- Holds the upright guide rail of a wafer aligner's lift, square to the plate that it stands on.
- Datum: x = 0 at the rail's middle, y = 0 at the rail's seat with y toward the lift, z = 0 on the plate's top.
- The plate ends at y = -10. Two 3 mm pins stand 5 mm out of it at x = ±14, y = -5. Two M4 screws come up through it at x = ±7, y = -5 and stand 6 mm out.
- The rail is 9 mm wide and 60 mm long, its middle at z = 44.5, with three M3 screw holes 20 mm apart. Its runner is 20 mm wide and passes 2 mm in front of the seat.
- With the lift raised, two screws behind the column at x = ±7.5, z = 24 must be reached from the front with a 2.5 mm key.
- Worst load: the runner jams while the air cylinder, at x = -40, y = 41, pushes up with 62 N.
- Clean air, 15 to 35 °C; 300 a year.

What matters here is the rail's direction, since any lean moves the wafer sideways as it rises. The column is one milled block of aluminium, 36 x 11 x 76 mm with its ledge, so that foot and rail seat are cut on the same piece.

A ledge 1 mm high runs up the left of the seat. The rail is pushed against it before its screws are tightened, so it needs no measuring. The runner still clears the ledge by 1 mm.

In the foot, one pin enters a round hole and the other a slot that points at it, so the pins' spacing need not be exact. Two M4 screws from below hold the column between them.

Two 4.5 mm holes for the key weaken the column most: with the rail's screw hole, 24 mm of width remains. The jammed lift bends it with 62 N x 46 mm = 2.9 N m. Over 24 x 10² / 6 = 400 mm³ that is 7 MPa, and the sideways offset adds under 2.

CAD program (FreeCAD, mm):

```python
"""Lift column. The rail's seat lies on y = 0."""

import FreeCAD as App
import Part
from FreeCAD import Vector

DOWN = Vector(0, 0, -1)
FRONT = Vector(0, -1, 0)
REAR = Vector(0, 1, 0)
SIDES = (-1, 1)
PITCH = {2.5: 0.45, 3: 0.5, 4: 0.7, 5: 0.8, 6: 1}
THREAD_DEPTH = {2.5: 6.5, 3: 8, 4: 10}  # of blind holes
DOWEL_D = 3
DOWEL_HOLE_DEPTH = 6
DOWEL_SLOT_L, DOWEL_SLOT_DEPTH = 4, 5.5  # for the second pin of each pair
EDGE_BREAK = 0.3
CARRIAGE_Z = 114
CARRIAGE_H = 35
LIFT_STROKE = 15  # the cylinder's whole stroke: its piston stops on its own rubber bumpers, so that no thrust passes through the guide
PLATE_Z = CARRIAGE_Z + CARRIAGE_H
PLATE_T = 6
PLATE_TOP = PLATE_Z + PLATE_T
BACK_Z = 174
RAIL_W = 9
RAIL_PITCH = 20
RUNNER_Z = 207
RAIL_Z = RUNNER_Z - LIFT_STROKE / 2
LIFT_COLUMN, LIFT_COLUMN_SCREW_X, LIFT_COLUMN_DOWEL_X = (36, 10, 76), 7, 14
DATUM_LEDGE = 1  # the rail is pushed against it, so that it stands square to the plate
FORK_H = 10
FORK_SCREW_X = 7.5
KEY_HOLE = 4.5  # lets the key through to the two screws behind the column, which hold a fork on the lift


def block(xs, ys, zs):
    """A box between the given limits."""
    size = [max(limits) - min(limits) for limits in (xs, ys, zs)]
    return Part.makeBox(*size, Vector(min(xs), min(ys), min(zs)))


def drilled(shape, points, face, d, depth):
    """Holes into the face that looks along face."""
    for p in points:
        shape = shape.cut(Part.makeCylinder(d / 2, depth, p, face * -1))
    return shape


def tapped(shape, points, face, m):
    """Blind threads, with the tap drill running on for two pitches."""
    depth = THREAD_DEPTH[m]
    shape = drilled(shape, points, face, m - PITCH[m], depth + 2 * PITCH[m])
    return drilled(shape, points, face, m, depth)


def dowel_holes(shape, points, face, depth=DOWEL_HOLE_DEPTH):
    return drilled(shape, points, face, DOWEL_D, depth)  # H7


def dowel_hole_and_slot(shape, first, second, face, slot_depth=DOWEL_SLOT_DEPTH):
    """The hole locates the piece. The slot points at it, so that the second pin only sets the angle, whatever their distance strays."""
    shape = dowel_holes(shape, [first], face)
    along = (second - first).normalize()
    end = along * (DOWEL_SLOT_L / 2)
    centre = along * ((DOWEL_SLOT_L - DOWEL_D) / 2)
    side = along.cross(face) * (DOWEL_D / 2)  # H9 across
    a, b = second - centre + side, second + centre + side
    c, d = second + centre - side, second - centre - side
    slot = Part.Wire([
        Part.LineSegment(a, b).toShape(),
        Part.Arc(b, second + end, c).toShape(),
        Part.LineSegment(c, d).toShape(),
        Part.Arc(d, second - end, a).toShape(),
    ])
    return shape.cut(Part.Face(slot).extrude(face * -slot_depth))


w, t, h = LIFT_COLUMN
column = block((-w / 2, w / 2), (-t, DATUM_LEDGE), (0, h))
front_edges = [e for e in column.Edges if abs(e.CenterOfMass.y + t) < 0.01]
column = column.makeChamfer(EDGE_BREAK, front_edges)
column = column.cut(block((-RAIL_W / 2, w / 2), (0, t), (0, h)))
column = dowel_hole_and_slot(column, *[Vector(side * LIFT_COLUMN_DOWEL_X, -t / 2, 0) for side in SIDES], DOWN)
column = drilled(column, [Vector(0, 0, RAIL_Z - PLATE_TOP + k * RAIL_PITCH) for k in (-1, 0, 1)], REAR, 3, t)  # M3
column = drilled(column, [Vector(side * FORK_SCREW_X, -t, BACK_Z + FORK_H / 2 - PLATE_TOP) for side in SIDES], FRONT, KEY_HOLE, t + DATUM_LEDGE)
column = tapped(column, [Vector(side * LIFT_COLUMN_SCREW_X, -t / 2, 0) for side in SIDES], DOWN, 4)

result = column
Part.show(result)
```
